One end of a pot conveyor needs a drum that drives the belt. Lengths are from the belt's centre line.

- The belt is 160 mm wide and 2 mm thick; its top runs 32 mm above the drum's axis. It has no guide of its own, and must not wander into the side plates, whose inner faces are at ±88 mm.
- Bearing units with clamp collars and a 20 mm bore sit from 103 to 126 mm on both sides.
- A gearmotor with a hollow shaft of 18 mm bore, and a keyway for a 6 mm key, sits from 127 to 207 mm on one side. It gives 25 N m, and 45 N m at its peak.
- Pots shed drops of oil and solvent on the belt.
- Six a year.

I turn drum and shaft as one piece from 304 stainless steel bar, between collet and centre. There is then no joint to slip or to trap liquid, and the journals run true to the belt's face.

The belt's height fixes the face at 60 mm in diameter. At each end of it a collar, 63.6 mm across, keeps the belt in a lane 161 mm wide. The collars end just under the belt's top, so a pot never rides on them. The drum is 170 mm long and clears each side plate by 3 mm.

The 20 mm journals run out to 126 mm. On the drive side the shaft then steps down to 18 mm and goes on to 207 mm, through the whole hollow shaft. At 45 N m the shear stress there is about 39 MPa, before the keyway's notch. The seat for the key is 40 mm long and 3.5 mm deep, in the middle of the gearmotor.

The part in build123d (millimetres):

```python
"""Drive drum."""

from build123d import *

BEARING_BORE = 20
KEY_L = 28
KEY_W = 8
DRUM_D = 60
DRUM_L = 170
BAND_W = 160
BAND_T = 2
CUT = Mode.SUBTRACT


def turned(profile, mode=Mode.ADD):
    """A body of revolution about z, from corners (radius, z)."""
    with BuildSketch(Plane.XZ) as half:
        Polygon(*profile, align=None)
    revolve(half.sketch, Axis.Z, mode=mode)


def key_way(start, depth, length=KEY_L, width=KEY_W, z=0, mode=CUT):
    """A round-ended key or its seat, from x = start outward."""
    with BuildSketch(Plane.YZ.offset(start)) as outline:
        with Locations((0, z)):
            SlotOverall(length, width, rotation=90)
    extrude(outline.sketch, depth, mode=mode)


JOURNAL_END, GEARBOX_X, GEARBOX_BORE, DRUM_LANE = 126, (127, 207), 18, BAND_W + 1


def drum_profile(*end):
    r, half, journal = DRUM_D / 2, DRUM_L / 2, BEARING_BORE / 2 - 0.01
    collar, lane = r + BAND_T - 0.2, DRUM_LANE / 2  # the collars keep the belt in its lane
    return [(0, -JOURNAL_END), (journal - 1, -JOURNAL_END), (journal, 1 - JOURNAL_END), (journal, -half), (collar, -half), (collar, -lane), (r, -lane),
            (r, lane), (collar, lane), (collar, half), (journal, half), (journal, JOURNAL_END - 1), (journal - 1, JOURNAL_END), *end]


DRUM_KEY, DRUM_KEY_FLOOR = dict(length=40, width=6, z=sum(GEARBOX_X) / 2), GEARBOX_BORE / 2 - 3.5

r, end = GEARBOX_BORE / 2 - 0.01, GEARBOX_X[1]
with BuildPart() as drum:
    turned(drum_profile((r, end - 1), (r - 1, end), (0, end)))
    key_way(DRUM_KEY_FLOOR, 6, **DRUM_KEY)  # DIN 6885 A 6 x 6

result = drum.part
```
